The detector of an upright X-ray stand tilts with a 25 mm shaft, and two of these parts join shaft and detector, 1,200 a year. The shaft has an 8 x 7 mm key, 32 mm long with round ends, standing 3 mm out of its underside when the detector is upright; the detector's back is a 3 mm sheet whose rear face lies 82 mm from the shaft's axis, with 9 mm holes at the axis' height and 90 mm above and below. A patient hanging on one side can put the full 155 N m on one bracket, in either direction, and no play may be felt at the detector's edge.

The key sets the thickness. 155 N m at a 12.5 mm radius is 12.4 kN. On one key with 24 mm of straight length and 3 mm of height, that presses with about 172 MPa. S355 plate takes this with a factor of two, where 6061 aluminium, at 240 MPa, would leave only 1.4. Plate 25 mm thick covers the whole straight part of the key.

The outline is laser-cut, the bore reamed to 25 mm and the keyway broached. An M6 set screw from the rear takes up the bore's play. Pressing with about 6 kN, it holds only 6 kN x 0.15 x 25 mm = 22.5 N m by friction, so the key must stop the turning play: the keyway is broached to 8 P9, and each key is picked to fit without clearance, so that the bracket has to be tapped on.

Toward the detector the bracket widens to 204 mm, so the outer M8 screws stand 180 mm apart. Pivoting on the far edge, 192 mm from the outer screw, 155 N m pulls it with only about 0.8 kN. The three threads are tapped into the plate's edge. Round the shaft the bracket narrows to about 60 mm; below the keyway 14 mm of steel remains.

The model, in CadQuery:

```python
"""Tilt bracket."""

import cadquery as cq

PITCH = {8: 1.25}
SHAFT_D = 25
KEY_W = 8
KEY_H = 7
KEY_SINK = 4
BRACKET_T = 25
PANEL_BACK = 82
PANEL_T = 3
SCREW_D, SCREW_L = 8, 20
GRUB_D = 6

half = [(PANEL_BACK, 102), (PANEL_BACK - 28, 102), (PANEL_BACK - 28, 40), (-30, 25)]
part = (
    cq.Workplane("XZ")
    .polyline(half + [(x, -z) for x, z in reversed(half)])
    .close()
    .extrude(BRACKET_T / 2, both=True)
)
part = part.edges("|Y").edges(cq.selectors.BoxSelector((-31, -1, -41), (PANEL_BACK - 27, 1, 41))).fillet(20)
part = part.edges("|Y").edges(">Z or <Z").edges("<X").fillet(8)

# shaft bore and keyway
part = part.cut(cq.Workplane("XZ").circle(SHAFT_D / 2).extrude(BRACKET_T, both=True))
key_depth = SHAFT_D / 2 + KEY_H - KEY_SINK + 0.3
part = part.cut(
    cq.Workplane("XY")
    .box(KEY_W, 2 * BRACKET_T, key_depth, centered=(True, True, False))
    .translate((0, 0, -key_depth))
)

# blind tapped holes for the panel screws
r, pitch = SCREW_D / 2, PITCH[SCREW_D]
core = r - pitch / 2
end = PANEL_BACK + PANEL_T - SCREW_L - 2 * pitch
tapped_hole = (
    cq.Workplane("XY")
    .polyline([
        (PANEL_BACK, 0),
        (PANEL_BACK, r),
        (end, r),
        (end, core),
        (end - 2 * pitch, core),
        (end - 2 * pitch - 0.6 * core, 0),
    ])
    .close()
    .revolve(360, (0, 0, 0), (1, 0, 0))
)
for z in (-90, 0, 90):
    part = part.cut(tapped_hole.translate((0, 0, z)))

# grub screw hole, from the nose into the shaft bore
part = part.cut(cq.Workplane("YZ").circle(GRUB_D / 2).extrude(-31))

result = part
```
